This is the fixed body of a 10:1 planetary gearbox with 3 arcmin of backlash, 3,000 a year, and its 108 internal teeth hold back 180 N m in an emergency stop. Measured from its rear face, a mounting face at 29 mm meets a machine plate with a 90 H7 bore and eight M5 threads on 109 mm; two bearings, 78 mm outside and 10 wide, start at 4.5 and 34 mm and are pushed towards each other; an 82 x 7 mm seal starts at 44.5; and three planets (47 teeth, normal module 0.7, 20 degrees, 8 degrees right-handed, shift -0.335, tip 34.1 mm) circle at 21 mm radius from 15.3 to 33.1 mm. At the rear, a 90 mm cover enters with a 77.97 mm spigot, 4.3 long, and eight M3 screws on 84 mm, 22.5 degrees from the M5s, reaching 4.5 mm in.

Teeth and both bearing seats have to share one axis, so they are one piece of 42CrMo4. A forged ring is turned, the teeth are shaped with 0.02 mm left on each flank and hardened, and the seats and pilot are ground. The small backlash asks for flanks of ISO 1328 class 5, which hardened teeth don't keep, so after hardening they are honed to size outside; the shop has no gear grinder. The model shows them as honed.

The ring's tips are at 74 mm and its roots at 76.6, which leaves 6.7 mm of wall under a 90 mm outside. The teeth run 0.8 mm or more past the planets at each end, and their end faces are the shoulders that the two bearings push against. Grooves 2 mm wide beside those shoulders let the grinding wheel run out.

The flange is 118 x 7 mm with eight 5.5 mm holes. M5 screws at 5 N m hold 8 × 5 kN × 0.15 × 54.5 mm = 327 N m by friction. The pilot is 10 mm long; beyond it the nose drops to 88.5 mm, so only the pilot fits closely.

The M3 threads on 84 mm leave just 1.5 mm of wall on either side, the thinnest place.

The model, in CadQuery:

```python
"""Housing. Steel body with the mounting flange, both main bearing seats and the ring teeth. Origin: rear face.

Names that start with Z_ are levels above the gearbox's motor face, which lies 51 mm behind the rear face.
"""

import math
import cadquery as cq

LENGTH = 110
BODY_D = 90  # housing and rear cover
FIT_PLAY = 0.015  # the middle of h7 and H7
EDGE = 0.5  # usual chamfer
BREAK = 0.3  # small chamfer
LEAD_IN = (1.0, 0.4)  # along and across the axis, where a seal or a pressed piece enters
RELIEF_W, RELIEF_DEEP = 2, 0.3  # run-out for the grinding wheel
TRACK_D = 70
FLANGE_D, FLANGE_T, FLANGE_TO_OUTPUT = 118, 7, 30
FLANGE_PCD, FLANGE_HOLES, FLANGE_HOLE_D = 109, 8, 5.5
PILOT_D, PILOT_L, PILOT_CONE_L = BODY_D - FIT_PLAY, 10, 3  # h7
NOSE_D, NOSE_L = 88.5, 23
BODY_L = 22
OUT_SEAL = (TRACK_D, 82, 7)  # bore, outside, width
SEAL_SUNK = 0.5
COVER_PCD = 84
COVER_SCREWS = 8
COVER_M = 3
MODULE, PRESSURE_ANGLE, HELIX = 0.7, 20, 8  # normal section; the sun is left-handed, planets and ring right-handed
RING_TEETH = 108
ORBIT_R = 21
RING_SHIFT = -1.049
PLANET_TIP_D = 34.1
RING_TIP_D = 74
RING_ROOT_D = 76.6
FACE_MODULE = MODULE / math.cos(math.radians(HELIX))
FACE_ALPHA = math.atan(math.tan(math.radians(PRESSURE_ANGLE)) / math.cos(math.radians(HELIX)))
AXIAL_PITCH = math.pi * MODULE / math.sin(math.radians(HELIX))
RING_LEAD = RING_TEETH * AXIAL_PITCH
RING_AT = 180 / RING_TEETH
MAIN_BEARING = (60, 78, 10)
BEARING_GRIP = 0.01  # k5 journals and M6 seats
MAIN_SEAT_D = MAIN_BEARING[1] - BEARING_GRIP
PITCH = {3: 0.5, 4: 0.7, 5: 0.8, 6: 1.0}
COVER_THREAD_L = 6
DRILL_POINT = 140
Z_FACE = LENGTH - FLANGE_TO_OUTPUT
Z_NOSE = Z_FACE + NOSE_L
Z_FLANGE = Z_FACE - FLANGE_T
Z_SEAM = Z_FLANGE - BODY_L
Z_OUT_SEAL = Z_NOSE - SEAL_SUNK - OUT_SEAL[2]
Z_FRONT_BEARING = 85
Z_REAR_BEARING = 55.5
Z_REAR_SHOULDER = Z_REAR_BEARING + MAIN_BEARING[2]
Z_MESH = 75.2
LEAD_OUT = LEAD_IN[::-1]  # the same chamfer, met from the face


def chamfered(rows):
    """Corners (diameter, level[, chamfer]) as plain (diameter, level); a pair of chamfer lengths lies before and after its corner."""
    points = []
    for k, (d, z, *cut) in enumerate(rows):
        if not cut:
            points.append((d, z))
            continue
        lengths = cut[0] if isinstance(cut[0], tuple) else cut * 2
        for (d2, z2, *_), length in zip((rows[k - 1], rows[(k + 1) % len(rows)]), lengths):
            share = length / math.hypot((d2 - d) / 2, z2 - z)
            points.append((d + (d2 - d) * share, z + (z2 - z) * share))
    return points


def half_section(rows, base=0):
    """The sketch of a turned piece, whose own origin lies at the level base."""
    return cq.Workplane("XZ").polyline([(d / 2, z - base) for d, z in chamfered(rows)]).close()


def groove(d, floor_d, z_from, z_to):
    """The four corners of a groove in the diameter d."""
    return [(d, z_from), (floor_d, z_from), (floor_d, z_to), (d, z_to)]


def polar(r, degrees):
    return r * math.cos(math.radians(degrees)), r * math.sin(math.radians(degrees))


def point_l(d):
    """The length of a drill's point."""
    return d / 2 / math.tan(math.radians(DRILL_POINT / 2))


def drilled_l(m, thread_l):
    """The depth of a blind thread's core hole."""
    return thread_l + 3 * PITCH[m]


def tapped_hole(m, thread_l):
    """A blind thread below z = 0, with its chamfer, core hole and drill point."""
    core, deep = m - PITCH[m], drilled_l(m, thread_l)
    return half_section([(0, 0), (m + PITCH[m], 0), (m, -PITCH[m] / 2), (m, -thread_l), (core, -thread_l),
                         (core, -deep), (0, -deep - point_l(core))]).revolve(360, (0, 0, 0), (0, 1, 0))


def twist(lead, rise):
    """The degrees that a helix turns through over rise."""
    return 360 * rise / lead


def base_r(teeth):
    return FACE_MODULE * teeth / 2 * math.cos(FACE_ALPHA)


def roll(teeth, r):
    """The tangent of the pressure angle at the radius r."""
    return math.sqrt(max((r / base_r(teeth)) ** 2 - 1, 0))


def involute(teeth, shift, t, thinned=0.0):
    """The point of an outer tooth's flank at the roll t, as (radius, degrees from the tooth's middle)."""
    at_pitch = (math.pi / 2 + 2 * shift * math.tan(math.radians(PRESSURE_ANGLE)) - thinned / MODULE) / teeth
    return base_r(teeth) * math.hypot(1, t), math.degrees(at_pitch + math.tan(FACE_ALPHA) - FACE_ALPHA - t + math.atan(t))


def tooth_gap(side, root_r, mouth_r):
    """One gap about +x: two flanks, given from root to tip, a round root and an open mouth."""
    left, right = ([polar(r, way * angle) for r, angle in side] for way in (1, -1))
    return (
        cq.Workplane()
        .moveTo(*left[0])
        .spline(left[1:], includeCurrent=True)
        .lineTo(*polar(mouth_r, side[-1][1]))
        .lineTo(*polar(mouth_r, -side[-1][1]))
        .lineTo(*right[-1])
        .spline(right[-2::-1], includeCurrent=True)
        .threePointArc((root_r, 0), left[0])
        .close()
        .val()
    )


def ring_half_gap(r):
    """Degrees from a ring gap's middle to its flank, which touches the involute at half depth and lies 0.01 clear of it at tip and root."""
    t = roll(RING_TEETH, (RING_TIP_D / 2 + ORBIT_R + PLANET_TIP_D / 2) / 2)
    middle_r, angle = involute(RING_TEETH, RING_SHIFT, t)
    return angle - math.degrees(t * (r - middle_r) / middle_r)


def ring_gap():
    root_r, tip_r = RING_ROOT_D / 2, RING_TIP_D / 2 - 0.2 * MODULE
    return tooth_gap([(r, ring_half_gap(r)) for r in (root_r, (root_r + tip_r) / 2, tip_r)], root_r, tip_r - MODULE)


def helical_gap(section, lead, z_from, z_to, steps):
    """A gap lofted through section(level) along its helix; it lies on +x at its own origin, the middle of the face."""
    wires = []
    for k in range(steps + 1):
        z = z_from + (z_to - z_from) * k / steps
        wires.append(section(z).moved(cq.Location((0, 0, z - Z_MESH), (0, 0, 1), twist(lead, z - Z_MESH))))
    return cq.Solid.makeLoft(wires)


gap = helical_gap(lambda z: ring_gap(), RING_LEAD, Z_REAR_SHOULDER - EDGE, Z_FRONT_BEARING + EDGE, 2)
housing = half_section([
    (BODY_D, Z_SEAM, BREAK), (BODY_D, Z_FLANGE, EDGE), (FLANGE_D, Z_FLANGE, EDGE), (FLANGE_D, Z_FACE, EDGE),
    (PILOT_D, Z_FACE, BREAK), (PILOT_D, Z_FACE + PILOT_L), (NOSE_D, Z_FACE + PILOT_L + PILOT_CONE_L), (NOSE_D, Z_NOSE, EDGE),
    (OUT_SEAL[1], Z_NOSE, LEAD_OUT), (OUT_SEAL[1], Z_OUT_SEAL), (MAIN_SEAT_D, Z_OUT_SEAL, EDGE),
    *groove(MAIN_SEAT_D, MAIN_SEAT_D + 2 * RELIEF_DEEP, Z_FRONT_BEARING + RELIEF_W, Z_FRONT_BEARING)[:3],
    (RING_TIP_D, Z_FRONT_BEARING, BREAK), (RING_TIP_D, Z_REAR_SHOULDER, BREAK),
    *groove(MAIN_SEAT_D, MAIN_SEAT_D + 2 * RELIEF_DEEP, Z_REAR_SHOULDER, Z_REAR_SHOULDER - RELIEF_W)[1:],
    (MAIN_SEAT_D, Z_SEAM, LEAD_IN)], Z_SEAM).revolve(360, (0, 0, 0), (0, 1, 0))

# ring teeth
# their roots' corners are R 0.15, and drawn sharp
housing = housing.cut(
    cq.Workplane(origin=(0, 0, Z_MESH - Z_SEAM))
    .polarArray(0, RING_AT, 360, RING_TEETH)
    .eachpoint(lambda place: gap.moved(place))
)

# mounting holes
housing = (
    housing.copyWorkplane(cq.Workplane(origin=(0, 0, Z_FACE - Z_SEAM)))
    .polarArray(FLANGE_PCD / 2, 0, 360, FLANGE_HOLES)
    .cskHole(FLANGE_HOLE_D, FLANGE_HOLE_D + 2 * EDGE, 90, FLANGE_T)
)
deburring = cq.Solid.makeCone(FLANGE_HOLE_D / 2 + BREAK, FLANGE_HOLE_D / 2, BREAK)
housing = housing.cut(
    cq.Workplane(origin=(0, 0, BODY_L))
    .polarArray(FLANGE_PCD / 2, 0, 360, FLANGE_HOLES)
    .eachpoint(lambda place: deburring.moved(place))
)

# threads for the rear cover
thread = tapped_hole(COVER_M, COVER_THREAD_L).rotate((0, 0, 0), (1, 0, 0), 180).val()
housing = housing.cut(
    cq.Workplane()
    .polarArray(COVER_PCD / 2, 180 / COVER_SCREWS, 360, COVER_SCREWS)
    .eachpoint(lambda place: thread.moved(place))
)

result = housing
```
